- A plastic cap sits at the end of a gripper's arm, and one long M5 bolt clamps the arm through it. This part must keep the bolt's force off the plastic.
- Datum: end face of the last metal spacer, with a 5.5 mm hole for the bolt.
- A rubber gasket with a 9.2 mm hole round the bolt lies on this face and must end up 1.6 mm thick.
- The cap comes next. It is 36 mm deep, with a 9.2 mm bore, and must be held against the gasket.
- The bolt's head, 8.5 mm across, presses from outside with about 5 kN.
- Up to 14 mm across is free on the cap's outer face.
- Needed: 12,000 a year, for wiped-down food machinery.

Plastic creeps under a bolt, and the whole arm would then work loose. A metal sleeve from bolt head to spacer carries the force instead.

Its length under the head is 37.6 mm: 36 for the cap and 1.6 for the gasket. So the same part that carries the bolt also sets the gasket's squeeze. A head 12 mm across and 1 mm thick overlaps the cap's bore by 1.4 mm all round and holds the cap in place.

The body is 9 mm across with a 5.2 mm bore. At the foot, a 0.3 mm chamfer and the spacer's 5.5 mm hole leave 32 mm² of contact. There 5 kN gives 158 MPa, which 6061-T6 bears. The fillet under the bolt's head may be 5.7 mm across, 0.5 mm more than the bore: on a sharp mouth the bolt would sit on the edge, crush it and lose tension. So a 0.4 mm chamfer opens the bore's mouth in the head to 6 mm. The tightest spot is then under the bolt's head, whose flat seat may be only 8.03 mm across: 22.4 mm² and 223 MPa, still below the 240 MPa at which 6061-T6 may yield. It is turned, drilled and parted from bar in one clamping, so head and foot come out parallel.

The part in build123d (millimetres):

```python
"""Bolt sleeve."""

from functools import cache
from build123d import *

EDGE = 0.3
ARM_GASKET_SQUEEZED = 1.6
SLEEVE_D, SLEEVE_BORE, SLEEVE_HEAD = 9, 5.2, (12, 1)
SLEEVE_MOUTH = 0.4  # chamfer that clears the fillet under the bolt's head
FINGER_CAP = (36, 66)


def section(rows):
    """Half section of a round piece from rows (diameter, z, edge); a positive edge is a chamfer and a negative one a radius."""
    with BuildSketch() as half:
        Polygon(*[(row[0] / 2, row[1]) for row in rows], align=None)
        for d, z, edge in (row for row in rows if len(row) == 3):
            corner = half.vertices().sort_by_distance((d / 2, z, 0))[0]
            chamfer(corner, edge) if edge > 0 else fillet(corner, -edge)
    return Plane.XZ * half.sketch


def turned(rows):
    with BuildPart() as piece:
        revolve(section(rows), Axis.Z)
    return piece.part


SLEEVE_LENGTH = FINGER_CAP[0] + ARM_GASKET_SQUEEZED
SLEEVE_TOP = SLEEVE_LENGTH + SLEEVE_HEAD[1]
SLEEVE_ROWS = [(SLEEVE_BORE, 0), (SLEEVE_D, 0, EDGE), (SLEEVE_D, SLEEVE_LENGTH), (SLEEVE_HEAD[0], SLEEVE_LENGTH), (SLEEVE_HEAD[0], SLEEVE_TOP), (SLEEVE_BORE, SLEEVE_TOP, SLEEVE_MOUTH)]


@cache
def make_bolt_sleeve():
    """Takes the arm bolt's force right through the cap."""
    return turned(SLEEVE_ROWS)


result = make_bolt_sleeve()
```
